- Both hands of a wafer robot hang on one hollow wrist shaft, which runs in a crossed roller bearing. This part clamps the bearing's inner ring against the shaft's flange from below.
- Datum: the inner ring's lower face. The ring is 40 mm inside and 51.9 mm outside. The outer ring, which stands still, begins at 52.1 mm.
- The shaft has an M40 x 1 thread from the datum to 6 mm below it. A groove 7 mm wide crosses the thread; a cable lies in it.
- Room: a standing bore of 57 mm round the part, and a cable saddle 6 mm below the datum.
- It is tightened before the shaft goes into the arm.
- Load: hands and wafers, about 2.3 kg within 350 mm of the axis, at up to 46 m/s² with gravity, when both lifts stop.
- It must not work loose as the wrist turns to and fro. Clean room, 200 a year.

The load decides little here. At worst the hands tip the shaft with 2.3 x 46 x 0.35 = 37 N m. Over a ring of about 45 mm that is 0.8 kN, and five turns of M40 x 1 carry far more. The space round the nut sets its size.

- At 49 mm outside, it bears on the inner ring only and stays 1.5 mm short of the standing outer ring. It also turns freely in the 57 mm bore.
- It is 5 mm high, which leaves 1 mm to the cable saddle.
- A hexagon inside 49 mm would leave only 1.2 mm of wall at its flats, so four holes in the lower face take a pin spanner. They are 2.2 mm wide and 3 mm deep, in the middle of the 4.5 mm wall.
- A lock washer's tab would need the groove where the cable lies. Threadlocker secures the nut instead.

It is turned and threaded from 304 bar, which needs no coating that could flake.

The part in OpenSCAD (millimetres):

```openscad
// Wrist nut, the way up it is fitted. z = 0 is its lower face; its upper face, at z = 5, lies on the datum.

$fn = 96;

OUTER_D = 40;
WRIST_NUT_D = 49;
WRIST_NUT_T = 5;
eps = 0.01;

d = OUTER_D;
outside = WRIST_NUT_D;
high = WRIST_NUT_T;

difference() {
    cylinder(d = outside, h = high);
    translate([0, 0, -eps])
        cylinder(d = d, h = high + 2 * eps);
    for (a = [45 : 90 : 315])  // for a pin spanner
        rotate([0, 0, a])
            translate([(outside + d) / 4, 0, -eps])
                cylinder(r = 1.1, h = high - 2 + eps);
}
```
